Eight leads leave a motor side by side, and a tug on them must not reach the windings. A metal saddle screwed to the motor presses this part round the leads.

- Room under the saddle once tight: 24 mm wide, 14 mm high, 6 mm along the leads.
- Lead centres are 8 mm above the motor's face. Across the room, from its middle: three power leads of 3.6 mm at -9.5, -4.8 and -0.1 mm; five signal leads of 1.1 mm at 3.6, 5.3, 7.0, 8.7 and 10.4 mm.
- Target grip: 100 N on a power lead, together with a seal further out.
- The harness arrives with its plugs already fitted.
- Oil mist and a warm motor; 400 a year.

Grip comes from squeeze, so the pad is drawn larger than its room: 17 mm high in a space of 14, which is 18%. It fills the width of 24 mm and is 6 mm thick. NBR stands oil and warmth.

Each lead has its own hole, about 15% smaller than the lead: 3.1 mm for power and 0.9 mm for signals. The rubber then presses on every lead, including the thin ones that a plain block would leave loose next to the thick ones.

The plugs can't pass through such holes. A slit runs through all eight and out at one side, so the finished leads are laid in and the saddle closes it. The walls between the signal holes are only 0.8 mm, too thin for a steel-rule die, so the pad is cut by laser from sheet. The grip has to be proved by a pull test.

CAD program (build123d, mm):

```python
"""Clamp pad. Origin: on the back face, level with the motor's side. Drawn free: the lead clamp squeezes it round the leads."""

from build123d import *

OUTLET_W = 46
CLAMP_T = 6
CLAMP_ROOM = (24, 14)
PAD_SQUEEZE = 1.5  # at foot and top, 18% in all
LEAD_HUG, SLIT = 0.85, 0.15  # a lead's hole as a share of the lead, and the cut through the holes that a finished harness is laid into
PHASE_D, PHASE_PLACES, LEAD_HEIGHT = 3.6, (-9.5, -4.8, -0.1), 8
SIGNAL_D = 1.1
SIGNAL_PITCH = 1.7
SIGNAL_PLACE = 7
SIGNALS = 5
SIGNAL_PLACES = [SIGNAL_PLACE + (k - SIGNALS // 2) * SIGNAL_PITCH for k in range(SIGNALS)]
LEAD_HOLES = [(x, round(LEAD_HUG * d, 1)) for d, places in ((PHASE_D, PHASE_PLACES), (SIGNAL_D, SIGNAL_PLACES)) for x in places]


def lead_ways():
    """A tight hole for each lead, and the slit that opens them from one side."""
    with BuildSketch() as ways:
        for x, d in LEAD_HOLES:
            with Locations((x, LEAD_HEIGHT)):
                Circle(d / 2)
        with Locations((SIGNAL_PLACES[-1], LEAD_HEIGHT)):
            Rectangle(OUTLET_W, SLIT, align=(Align.MAX, Align.CENTER))
    return ways.sketch


PAD_CORNERS = [(side * CLAMP_ROOM[0] / 2, y) for side, y in ((1, -PAD_SQUEEZE), (1, CLAMP_ROOM[1] + PAD_SQUEEZE), (-1, CLAMP_ROOM[1] + PAD_SQUEEZE), (-1, -PAD_SQUEEZE))]

with BuildPart() as pad:
    with BuildSketch():
        Polygon(*PAD_CORNERS, align=None)
    extrude(amount=CLAMP_T)
    extrude(lead_ways(), CLAMP_T, mode=Mode.SUBTRACT)

result = pad.part
```
